We need a guard for the mouth of the upright cable tube in a robot's base. Thirteen cables and hoses leave the tube there and twist by half a turn each way as the robot turns, so they rub on its rim.

Take the tube's upper end as zero. The tube is 100 mm inside and 109.8 outside, and stands still. Around it a deck turns, 2 mm below zero, with a shaft seal whose lip runs on the tube. Keep off the deck, and shield the lip from falling dirt as far as you can.

Leave at least 85 mm clear for the plugs. Stay within 130 mm diameter and 30 mm above the tube's end. The only load is the rubbing and side pull of the cables. There is dust, and some grease. 400 a year.

The cables need a smooth, wide mouth, and the guard must stay put without screws in a thin tube. I turn it from C45 tube and blacken it.

A spigot of 99.92 mm, 20 mm long, slides into the 100 mm bore. The 0.08 mm of play is room for retaining compound, which is enough where only cables pull. The bore is 90 mm, above the 85 asked, and leaves the spigot a wall of 5 mm.

The flange is 116 mm across and 10 mm high. It rests on the tube's end and overhangs the tube by 3 mm all round, above the seal's lip, while the 2 mm gap to the turning deck remains.

The upper inside edge has a smooth radius of 8 mm where the cables bend outward. A 4 mm chamfer would leave two corners of 135° there, on which the twisting cables chafe. The radius still leaves 4 mm of flat on the flange's top.

The lower inside edge has a 4 mm chamfer, for plugs drawn up from below. With 2 mm, a flat ledge 2.5 mm wide would remain inside the tube, on which a plug can catch; 4 mm leaves less than 0.5 mm.

The part in CadQuery (millimetres):

```python
"""Tube collar."""

import cadquery as cq

LEAD = 0.5
PLAY = 0.04
TUBE_BORE = 100
COLLAR = (116, 10)
MOUTH = 8  # the radius over which the cables bend outward

spigot = TUBE_BORE / 2 - PLAY
rim = COLLAR[0] / 2

# half section (radius, length), with its square outside corners broken
result = (
    cq.Workplane("XZ")
    .moveTo(45, -20 + 4)
    .lineTo(45 + 4, -20)
    .lineTo(spigot - LEAD, -20)
    .lineTo(spigot, -20 + LEAD)
    .lineTo(spigot, 0)
    .lineTo(rim - LEAD, 0)
    .lineTo(rim, LEAD)
    .lineTo(rim, COLLAR[1] - 1)
    .lineTo(rim - 1, COLLAR[1])
    .lineTo(45 + MOUTH, COLLAR[1])
    .tangentArcPoint((45, COLLAR[1] - MOUTH), relative=False)
    .close()
    .revolve(360, (0, 0, 0), (0, 1, 0))
)
```
